The first gear of a toy car's drive goes on a brushed motor running at about 9,600 rpm. The spindle is 2 mm, knurled, and stands 9.5 mm out of the motor's face.

It drives a crown gear at 3 to 1. The crown has 30 teeth between radii 7.3 and 8.2 mm, on an axis that crosses 14.75 mm in front of the motor's face. Its tooth tips lie 2.2 mm from the spindle's axis and its root plane 3.3 mm. The crown's flanks will be generated from your tooth.

A small gear 6 mm across sits on the crown's axis, so stay within 11.5 mm of the motor's face. Up to 5.4 mm from that face the case leaves only a channel 3.8 mm wide for the spindle. Stall torque is 3.6 mN m. Grease is present. We need 80,000 a year, each pressed on without glue.

Three to one against 30 teeth means 10 teeth. A crown pitch radius of 7.5 mm then sets module 0.5.

So few teeth would be weak at the root, so I shift the profile by 0.35. The tips are topped at 3.1 mm radius, where the land falls to 0.2 mm, and clear the crown's root plane by 0.2 mm.

Moulded acetal keeps the high-speed mesh quiet. The tooth load is 3.6 / 2.5 = 1.4 N on the crown's 0.9 mm of face, about 13 MPa.

The pinion is 4 mm long. That covers the crown's teeth with some to spare at both ends, but its place on the spindle matters. A stop in the press sets its near end 5.7 mm from the motor's face, 0.3 mm clear of the case; past 6.5 mm it would begin to uncover the crown's teeth. The 1.95 mm bore grips the knurl and leaves about 1 mm of wall under the teeth. A small chamfer starts it on the spindle.

The model, in CadQuery:

```python
"""Motor pinion. Its axis is z; z = 0 is the chamfered end, which faces the motor and stands 5.7 mm from the motor's face."""

from math import acos, cos, pi, radians, sin, tan
import cadquery as cq

MODULE = 0.5
PRESSURE = 20
BACKLASH = 0.1
ADDENDUM, DEDENDUM, TIP_LAND = 1.2, 1.45, 0.2  # tooth heights in modules, before the shift; least land in mm
PINION_Z = 10
PINION_SHIFT = 0.35
PINION_L = 4
SPINDLE_D = 2


def involute(angle):
    return tan(angle) - angle


def half_tooth(teeth, shift, r):
    """Half the angle that a tooth takes up at radius r, in radians."""
    base = MODULE * teeth / 2 * cos(radians(PRESSURE))
    thick = MODULE * (pi / 2 + 2 * shift * tan(radians(PRESSURE))) - BACKLASH / 2
    return thick / (MODULE * teeth) + involute(radians(PRESSURE)) - involute(acos(min(base / r, 1)))


def spur(teeth, shift, z0, z1):
    """Involute teeth from z0 to z1, one on the x axis; they are topped where they would lose their land."""
    pitch_r = MODULE * teeth / 2
    root, tip = pitch_r - MODULE * (DEDENDUM - shift), pitch_r + MODULE * (ADDENDUM + shift)
    while 2 * tip * half_tooth(teeth, shift, tip) < TIP_LAND:
        tip -= 0.01
    start = max(root, pitch_r * cos(radians(PRESSURE)))
    start = root if start - root < 0.1 else start
    middle = (start + tip) / 2

    def point(k, side, r):
        angle = 2 * pi * k / teeth + side * half_tooth(teeth, shift, r)
        return r * cos(angle), r * sin(angle)

    profile = cq.Workplane("XY", origin=(0, 0, z0)).moveTo(*point(0, -1, root))
    for k in range(teeth):
        if k > 0:
            profile = profile.lineTo(*point(k, -1, root))
        if start > root:
            profile = profile.lineTo(*point(k, -1, start))
        profile = (
            profile.threePointArc(point(k, -1, middle), point(k, -1, tip))
            .lineTo(*point(k, 1, tip))
            .threePointArc(point(k, 1, middle), point(k, 1, start))
        )
        if start > root:
            profile = profile.lineTo(*point(k, 1, root))
    return profile.close().extrude(z1 - z0)


pinion = (
    spur(PINION_Z, PINION_SHIFT, 0, PINION_L)
    .faces("<Z")
    .workplane(origin=(0, 0, 0))
    .cskHole(SPINDLE_D - 0.05, SPINDLE_D + 0.4, 90)
)

result = pinion
```
